We need the piece that keeps the battery of a serving robot from sliding out backward. The pack weighs 4.8 kg and stands on a 5 mm steel chassis plate between side walls; a foam pad at its front pushes it toward you. Measured from the wheel axle, its rear face is 188 mm back, and may vary by 1 mm either way.

The plate has two M5 threads, 203 mm behind the axle and 55 mm either side of the middle. The pack's handle and plugs stick out of its rear face from 51 mm above the plate upward, and must stay free. Behind, you have room to 235 mm from the axle.

Worst load: the pack's whole weight, 47 N, when the robot is tipped onto its back for the van. It comes off at each battery change, with hand tools. Indoors, 100 a year.

An angle does this: one leg on the plate, one against the pack. I cut it from 2 mm mild steel, bend it once and zinc plate it.

The upright leg is 40 mm high, which leaves 11 mm under the handle, and 140 mm wide, so it bears on more than half of the pack's width. If all 47 N pressed on its top edge, the bend would see about 47 x 38 / 93 = 19 MPa, so 2 mm is ample.

The foot reaches 25 mm back from the pack's face, well inside the room. Its two holes are slots, 5.5 mm wide and 8.5 long. An M5 screw can move 1.75 mm either way in them, more than the pack varies, so the latch is pushed up against each pack before it is tightened. The upper corners are rounded to 6 mm, since hands reach past them to the plugs.

The model, in OpenSCAD:

```openscad
// Battery latch.

$fn = 96;

BATTERY = [236, 140, 76];
BATTERY_Y = 118;
BOX_T = 2;
LATCH_W = 140;
LATCH_H = 40;
LATCH_D = 25;
LATCH_R = 6;
LATCH_SCREWS = [for (s = [1, -1]) [s * 55, 203]];
CLEAR_5 = 5.5;  // clearance hole for M5
eps = 0.01;

back = BATTERY_Y + BATTERY[1] / 2;

// Section of bent sheet with a square bend at the origin, of inside radius t if none is given.
module bent(depth, height, t, radius = undef) {
    r = is_undef(radius) ? t : radius;
    intersection() {
        square([depth, height]);
        difference() {
            offset(r = r + t) translate([r + t, r + t]) square([depth, height]);
            offset(r = r) translate([r + t, r + t]) square([depth, height]);
        }
    }
}

// Front view, with the top corners rounded.
module outline() {
    hull() {
        translate([-LATCH_W / 2, 0]) square([LATCH_W, LATCH_H - LATCH_R]);
        for (s = [1, -1])
            translate([s * (LATCH_W / 2 - LATCH_R), LATCH_H - LATCH_R]) circle(LATCH_R);
    }
}

// Slot along y, of the given overall length.
module slot(length, width) {
    hull()
        for (s = [1, -1])
            translate([0, s * (length - width) / 2]) circle(d = width);
}

difference() {
    intersection() {
        translate([0, back, 0])
            rotate([90, 0, 90])
                linear_extrude(LATCH_W + 2 * eps, center = true)
                    bent(LATCH_D, LATCH_H, BOX_T);
        translate([0, back + LATCH_D + eps, 0])
            rotate([90, 0, 0])
                linear_extrude(LATCH_D + 2 * eps)
                    outline();
    }
    for (p = LATCH_SCREWS)
        translate([p[0], p[1], -eps])
            linear_extrude(BOX_T + 2 * eps)
                slot(CLEAR_5 + 3, CLEAR_5);  // it is set up against the pack
}
```
